Where a drone's leg meets its skid, two shells close round both tubes. Design the shell; ideally one shape serves both sides.

Datum: the skid's axis where the leg's axis crosses it at a right angle.

- Skid: 20 mm tube, running through, with cross holes for M4 at 14 to either side.
- Leg: 20 mm tube with a wall of 1.5 that ends 11 from the datum, with a cross hole for M4 at 30.
- All three holes are square to the plane of the two tubes.
- Soft sleeves on the skid begin 27 from the leg's axis.
- The ground is 18 below the skid's axis.
- A hard landing puts 227 N along the leg and 92 N across it.
- Mud, stones, washing.

With two to a joint and four joints to a machine, that makes 4,000 a year.

The joint is a tee that is symmetrical about the leg, so a shell split in the plane of both tubes fits either side when turned round. One mould makes all 4,000, in PA6-GF30.

Round half shells leave the mould without added draft. The wall is about 3 mm over both tubes. Along the skid it is 44 long, 5 short of the soft sleeves, and it reaches 42 up the leg.

Each shell stops 0.3 short of the middle plane. The 0.6 gap lets the bolts pull the 20 mm bores tight on the tubes.

The bolts pass through the tubes, so the joint doesn't rely on friction. Bosses, tapering from 9.6 to 8.6, give each bolt a flat seat 14.5 from the middle. The leg's end doesn't touch, so its bolt takes the 227 N: over two bosses 4.5 thick that is 227 / 36 = 6 MPa.

The part in OpenSCAD (millimetres):

```openscad
// Skid clamp.

$fn = 96;

M4_CLEAR = 4.5;
LEG_D = 20;
LEG_WALL = 1.5;
LEG_START = 11;
SKID_BOLT_Y = 14;
SKID_BOLT_Z = 30;
FITTING_D = 26;
TEE_HALF = 22;
TEE_H = 42;
TEE_GAP = 0.3;
TEE_SEAT = 14.5;

TEE_BOLTS = [[SKID_BOLT_Y, 0], [-SKID_BOLT_Y, 0], [0, SKID_BOLT_Z]];

outer = FITTING_D / 2;
bore = LEG_D / 2;

// Places its children at each bolt, with z turned to +x.
module at_bolts() {
    for (p = TEE_BOLTS)
        translate([0, p[0], p[1]]) rotate([0, 90, 0]) children();
}

module body() {
    rotate([90, 0, 0])
        rotate_extrude()
            polygon([
                [0, -TEE_HALF], [bore, -TEE_HALF], [outer, 1 - TEE_HALF],
                [outer, TEE_HALF - 1], [bore, TEE_HALF], [0, TEE_HALF]
            ]);
    rotate_extrude()
        polygon([
            [0, 0], [outer - 0.2, 0], [outer - 0.2, TEE_H - 1],
            [bore, TEE_H], [0, TEE_H]
        ]);
    at_bolts() cylinder(h = TEE_SEAT, r1 = 4.8, r2 = 4.3);
}

module bores() {
    at_bolts() cylinder(h = 40, d = M4_CLEAR, center = true);
    rotate([90, 0, 0]) cylinder(h = 60, r = bore, center = true);
    translate([0, 0, LEG_START - 0.5]) cylinder(h = 60, r = bore);
    cylinder(h = 60, r = bore - LEG_WALL);
}

intersection() {
    difference() {
        body();
        bores();
    }
    // The half on the +x side of the gap.
    translate([TEE_GAP, -TEE_HALF - 1, -outer - 1])
        cube([TEE_SEAT + 1, 2 * TEE_HALF + 2, TEE_H + outer + 2]);
}
```
